On the back of a small walking robot, a pair of these walls encloses a battery box and carries the removable gate behind it. From the motor shaft's axis (y back, z up), the wall starts at the rear face of a 3 mm bulkhead at y 15, which has side-opening notches 10 mm high at z 13 and 42; a 3 mm roof and floor, outer faces at z 57.5 and −12.5, each push a 7.6 mm wide ear through it, ending at y 31.5. The gate, 3 mm thick with its front face at y 31.65, is pushed down from above until it rests on the wall at z 6.5; two notches in its lower edge, 2.9 mm wide and 5.5 mm deep, grip the 3 mm walls and tie the pair together. A 22 mm disc turns about the shaft in the wall's own plane, and an arm's tenon head, 6 mm high at z 26.5, stands out to y 16.15. No glue may be used; 60,000 a year.

The wall goes on sideways after the roof and floor, so every joint has to be open in that direction. Laser-cut 3 mm plywood allows this in one flat piece.

Two headed tenons, 10.1 mm high with two slits each, spring into the bulkhead's notches, and their heads stop the wall from pulling back. The lower head stays 2.3 mm clear of the turning disc. Pockets 7.5 mm long take the ears of roof and floor. The lower one is closed at the rear and squeezes the floor's ear; the upper one is open there and only locates the roof.

For the gate, the lower part runs back to y 39.5 and forms an upright hook 4.7 mm thick. Its slot is 3.3 mm wide, so the gate slides down freely until its notches grip the wall over the last 5.5 mm, and its top is at z 15, so a short pull upward frees the gate. The front edge is relieved by 1.45 mm for the arm's tenon. A small notch also sits in the rear edge at z 48.5.

The part in CadQuery (millimetres):

```python
"""Bay side, lying flat: x runs back and y up from the motor shaft's axis (the brief's y and z)."""

import cadquery as cq

PLY = 3  # each lot of sheets is measured, and the joints are cut to that thickness
GRIP = 0.1  # a slit tenon is this much wider than its mortise; the kerf is set on a test joint for each lot
PLAY = 0.15  # room for the scatter of the sheet's thickness, in mortises and under heads
WIDE_TENON = 10
SLIT, SLIT_ROOT = 0.25, 1.5  # the slit that lets a tenon spring, and how far it runs past the shoulder
BARB, HEAD_L = 0.5, 1  # the head of a tenon in an open notch
LEAD_IN = 0.3
HEAD_END = PLY + PLAY + HEAD_L
PLATE_Y = 12  # front face of the bulkhead
BAY_FRONT, BAY_BACK, BAY_BOTTOM, BAY_TOP = PLATE_Y + PLY, 31.5, -12.5, 57.5
BAY_TENON_Z = (13, 42)  # the lower one, which stands clear of the crank disc
END_EAR = 7.5
NOTCH_Z, NOTCH_DEPTH = 48.5, 3.5
HOOK_BACK, HOOK_R = 39.5, 2
HOOK_SEAT, HOOK_TOP = 6.5, 15
GATE_PLAY = 0.3
ARM_H = 9
GUIDE_Z = 26.5


def span(x0, x1, y0, y1):
    """A piece of sheet between two x and two y."""
    return cq.Workplane("XY").center((x0 + x1) / 2, (y0 + y1) / 2).rect(abs(x1 - x0), abs(y1 - y0)).extrude(PLY)


def headed_tenon(width):
    """A tenon for an open notch: it goes in sideways, and its small head stands behind the far face."""
    half, head, neck = (width + GRIP) / 2, width / 2 + BARB, PLY + PLAY
    return span(-HEAD_END, -neck, -head, head).edges("|Z and <X").fillet(LEAD_IN).union(span(-neck, 0, -half, half))


def slits(width):
    """One slit in a narrow tenon, two in a wide one."""
    return (
        cq.Workplane("XY")
        .center((SLIT_ROOT - HEAD_END) / 2, 0)
        .rarray(1, width / 2, 1, 2 if width == WIDE_TENON else 1)
        .rect(SLIT_ROOT + HEAD_END, SLIT)
        .extrude(PLY)
    )


ear, hook = BAY_BACK - END_EAR, BAY_BACK + PLY + GATE_PLAY
gate_hook = (
    cq.Workplane("XY")
    .polyline([(BAY_BACK, BAY_BOTTOM), (HOOK_BACK, BAY_BOTTOM), (HOOK_BACK, HOOK_TOP),
               (hook, HOOK_TOP), (hook, HOOK_SEAT), (BAY_BACK, HOOK_SEAT)])
    .close()
    .extrude(PLY)
    .edges("|Z and >X").fillet(HOOK_R)
    .edges(cq.selectors.NearestToPointSelector((hook, HOOK_TOP, PLY / 2))).fillet(HOOK_R / 2)
)

part = span(BAY_FRONT, BAY_BACK, BAY_BOTTOM, BAY_TOP).union(gate_hook)
for z in (BAY_BOTTOM, BAY_TOP - PLY):  # for the ears of floor and roof
    part = part.cut(span(ear, BAY_BACK, z, z + PLY))
part = part.cut(span(BAY_BACK - NOTCH_DEPTH, BAY_BACK, NOTCH_Z - PLY / 2, NOTCH_Z + PLY / 2))
part = part.cut(span(BAY_FRONT, PLATE_Y + HEAD_END + LEAD_IN, GUIDE_Z - ARM_H / 2, GUIDE_Z + ARM_H / 2))  # room for the arm's tenon
for z in BAY_TENON_Z:
    part = part.union(headed_tenon(WIDE_TENON).translate((BAY_FRONT, z, 0)))
    part = part.cut(slits(WIDE_TENON).translate((BAY_FRONT, z, 0)))

result = part
```
